Turned by bare and often oily hands, this sleeve closes the two jaws of a hand brace's chuck without a key. It runs on a spindle threaded M25 × 2 for 43 mm from its shoulder, the datum; shut, the jaws end 63.3 mm from the datum, and their noses, 8.1 mm from the axis and crowned to 35 mm radius, start at 58.5 mm. Drawing the sleeve back must press the noses inward and the jaws down, hold against 25 N m of drive without working loose, and let the jaws lean out by 6.4 degrees, about heels centred 4.5 mm from the datum, when released. Bits with square tangs up to 10 mm have to pass in at the front; it is used in damp and sawdust, at 10,000 a year.

Pulling a cone over the noses gives both movements at once, so the bore ends in a cone of 25 degrees each side of the axis. The noses slide on it under load, so I turn the sleeve from 16MnCr5 and case harden the cone, then chrome the outside.

The thread is 25 mm long, one full diameter, and its lead angle of about 1.5 degrees holds itself. Behind it a 28.4 mm chamber lets the threading tool run out and gives the jaws room to open. The mouth is 15 mm, because a 10 mm square is 14.1 mm across its corners.

Outside it is 34 mm across and 60 mm long, with three bands of diamond knurl, each about 12 mm long, for the grip, and a nose that tapers to 19 mm. The grooves between the bands are 1 mm deep; the thinnest wall, where one lies over the chamber, is 1.8 mm.

The part in build123d (millimetres):

```python
"""Shell, from its rear face at z = 0 to its mouth at the top. With the jaws shut, the rear face stands 3.3 mm in front of the spindle's shoulder."""

from math import cos, radians, sin, tan
from build123d import *

THREAD_D = 25
SHELL_D, SHELL_L, SHELL_NOSE_L, SHELL_NOSE_R, SHELL_TIP_D, SHELL_TIP_R = 34, 60, 19.5, 70, 19, 2
BANDS, BAND_START, BAND_L, BAND_GAP, BAND_GROOVE = 3, 1.5, 11.5, 2, 1  # grip bands and the grooves between them
GROOVES = [BAND_START + k * (BAND_L + BAND_GAP) - BAND_GAP for k in range(1, BANDS)]
KNURL_STARTS = 24
KNURL_PITCH = 2.7
KNURL_DRAWN, KNURL_FLOOR, KNURL_RISE = 0.09, 0.3, 0.4  # its pattern is drawn in low relief; the real knurl is rolled 0.6 deep
KNURL_Z, KNURL_ROWS = 1.6, 31
KNURL_R, KNURL_LEAD = SHELL_D / 2 - KNURL_DRAWN, KNURL_STARTS * KNURL_PITCH
SHELL_THREAD_L, SHELL_CHAMBER_D, CHAMBER_RAMP, CONE_ANGLE = 25, 28.4, 3, 25
MOUTH_D, MOUTH_L = 15, 3.5  # passes the corners of a 10 mm square tang
CONE_START = SHELL_L - MOUTH_L - (SHELL_CHAMBER_D - MOUTH_D) / 2 / tan(radians(CONE_ANGLE))
LOW = (Align.CENTER, Align.CENTER, Align.MIN)


def polar(r, angle, about=(0, 0)):
    return about[0] + r * cos(radians(angle)), about[1] + r * sin(radians(angle))


def shell_section():
    with BuildSketch() as section:
        with BuildLine():
            nose = RadiusArc((SHELL_TIP_D / 2, SHELL_L), (SHELL_D / 2, SHELL_L - SHELL_NOSE_L), SHELL_NOSE_R)
            Polyline(nose @ 0, (MOUTH_D / 2, SHELL_L), (MOUTH_D / 2, SHELL_L - MOUTH_L), (SHELL_CHAMBER_D / 2, CONE_START),
                     (SHELL_CHAMBER_D / 2, SHELL_THREAD_L + CHAMBER_RAMP), (THREAD_D / 2, SHELL_THREAD_L), (THREAD_D / 2, 0.5), (THREAD_D / 2 + 0.5, 0),
                     (SHELL_D / 2 - BAND_START, 0), (SHELL_D / 2, BAND_START), nose @ 1)
        make_face()
        fillet(section.vertices().group_by(Axis.Y)[-1].sort_by(Axis.X)[-1], SHELL_TIP_R)
    return section.sketch


def diamond():
    """One pyramid of the grip, on the +x side, as the knurling wheels leave it; its base lies under the grooves' floor."""
    half = (KNURL_PITCH - KNURL_FLOOR) / 2
    apex = KNURL_R + KNURL_RISE
    depth, wide = polar(KNURL_R, 360 * half / KNURL_LEAD)
    high = half * (apex - depth) / KNURL_RISE
    with BuildPart() as pyramid:
        with BuildSketch(Plane.YZ.offset(depth)):
            Polygon((wide, 0), (0, high), (-wide, 0), (0, -high), align=None)
        loft([pyramid.pending_faces[0], Vertex(apex, 0, 0)])
        scale(by=1.02, about=(apex, 0, 0))
    return pyramid.part


with BuildPart() as shell:
    Cylinder(KNURL_R, SHELL_L + 2, align=LOW, rotation=(0, 0, 90 / KNURL_STARTS))
    with Locations([Location((0, 0, KNURL_Z + KNURL_PITCH * row / 2), (0, 0, 360 / KNURL_STARTS * (k + row % 2 / 2)))
                    for row in range(KNURL_ROWS) for k in range(KNURL_STARTS)]):
        add(diamond())
    with BuildSketch(Plane.XZ.rotated((0, 0, 90 / KNURL_STARTS))):
        add(shell_section())
        with Locations([(SHELL_D / 2, z + BAND_GAP / 2) for z in GROOVES]):
            Rectangle(2 * BAND_GROOVE, BAND_GAP, mode=Mode.SUBTRACT)
    revolve(mode=Mode.INTERSECT)

result = shell.part
```
